Two front arms of a small quadcopter lie side by side on a floor plate, and this piece holds them down from above. Taking the frame's centre line as x = 0, with y rearward, it carries KF2-M2 broaching nuts at (±22.0, -33.6) mm and lets M2 screws through at (±12.3, -36) mm, where canopy feet 5.5 mm across stand on it. The nuts need a 3.75 mm hole, at least 1.53 mm of sheet and 4.2 mm from axis to edge. A 20 N knock at a rotor 30 mm beyond a nut tries to lift the arm there with about 87 N. Behind y = -27 the space belongs to the camera and boards. Every gram counts; 500 a year.

The nuts settle most of this plate. Phenolic laminate of 1.6 mm is just above their least sheet, and ears of 4.2 mm radius give exactly their edge distance, so nothing is heavier than it must be.

One plate across both arms, rather than two loose tabs, keeps all four fasteners in register and drops on in one move. Its middle narrows to 5.3 mm, since it only ties the halves together. Lobes of 2.8 mm radius carry the canopy feet.

Routing suits a flat outline in small lots. The inner holes are 2.1 mm with a 0.3 mm lead-in below, where the screw tips enter. The nut holes keep sharp edges for the knurl to bite. At 0.2 N m an M2 screw pulls about 500 N, well above the 87 N that would open the joint.

The model, in FreeCAD:

```python
"""Front clamp plate."""

import math
import FreeCAD as App
import Part
from FreeCAD import Vector

WHEELBASE = 125
FRONT_TRACK, REAR_TRACK = 102.5, 88.5
MOTOR_Y = math.sqrt(WHEELBASE**2 - ((FRONT_TRACK + REAR_TRACK) / 2) ** 2) / 2
FRONT_MOTOR = (FRONT_TRACK / 2, -MOTOR_Y)
FRONT_SWEEP = -13
FRONT_REACH = 30


def polar(at, length, angle):
    return at[0] + length * math.cos(math.radians(angle)), at[1] + length * math.sin(math.radians(angle))


def lobe(at, radius):
    """In an outline: an arc about a point."""
    return (*at, 0, radius)


FRONT_NUT = polar(FRONT_MOTOR, -FRONT_REACH, FRONT_SWEEP)
FOOT = (12.3, -36)  # inner screw of a front arm, which also holds a canopy foot
ROOT_HOLE, LEAD_IN = 2.1, 0.3  # close holes in the sandwich, so that the screws locate the arms; chamfer at a mouth
PRESS_EDGE = 4.2
PRESS_HOLE = 3.75
CLAMP_T = 1.6
FOOT_LOBE_R = 2.8
NOSE_BAY = (0, -32, 15)
FRONT_EAR = [lobe(FOOT, FOOT_LOBE_R), (16, -37, 4), lobe(FRONT_NUT, PRESS_EDGE), (17, -27.3, 14)]
FRONT_CLAMP_BAY = (0, -29.3, 30)


def tangent_arc(start, way, end):
    """The arc that leaves start along the unit vector way and runs to end."""
    chord = end - start
    bulge = way.cross(chord).z / (chord.Length + way.dot(chord))
    middle = (start + end) * 0.5 + Vector(chord.y, -chord.x, 0) * (bulge / 2)
    return Part.Arc(start, middle, end).toShape()


def outline(corners):
    """The face inside a closed run of filleted corners and lobes, joined by straight lines."""
    nodes = [(Vector(c[0], c[1], 0), c[2], c[3] if len(c) > 3 else 0) for c in corners]
    sides = []
    for (a, _, ra), (b, _, rb) in zip(nodes, nodes[1:] + nodes[:1]):
        turn = App.Rotation(Vector(0, 0, 1), math.degrees(math.asin((ra - rb) / (b - a).Length)))
        way = turn.multVec((b - a).normalize())
        out = Vector(way.y, -way.x, 0)
        sides.append([a + out * ra, b + out * rb, way])
    for (_, radius, _), before, after in zip(nodes, sides[-1:] + sides, sides):
        setback = radius * math.tan(before[2].getAngle(after[2]) / 2)
        before[1], after[0] = before[1] - before[2] * setback, after[0] + after[2] * setback
    edges = []
    for (start, end, way), (onward, _, _) in zip(sides, sides[1:] + sides[:1]):
        assert (end - start).dot(way) > 0, f"fillets overlap at {start}"
        edges += [Part.LineSegment(start, end).toShape(), tangent_arc(end, way, onward)]
    return Part.Face(Part.Wire(edges))


def both_sides(half):
    """A right-hand half outline, listed from nose to tail, with its mirror image."""
    return half + [(-x, *rest) for x, *rest in reversed(half) if x]


def pair(at):
    return [at, (-at[0], at[1])]


clamp = outline(both_sides([NOSE_BAY, *FRONT_EAR, FRONT_CLAMP_BAY])).extrude(Vector(0, 0, CLAMP_T))
for x, y in pair(FOOT):
    clamp = clamp.cut(Part.makeCylinder(ROOT_HOLE / 2, CLAMP_T + 2, Vector(x, y, -1)))
    clamp = clamp.cut(Part.makeCone(ROOT_HOLE / 2 + LEAD_IN, ROOT_HOLE / 2, LEAD_IN, Vector(x, y, 0)))
for x, y in pair(FRONT_NUT):
    clamp = clamp.cut(Part.makeCylinder(PRESS_HOLE / 2, CLAMP_T + 2, Vector(x, y, -1)))

result = clamp
Part.show(result)
```
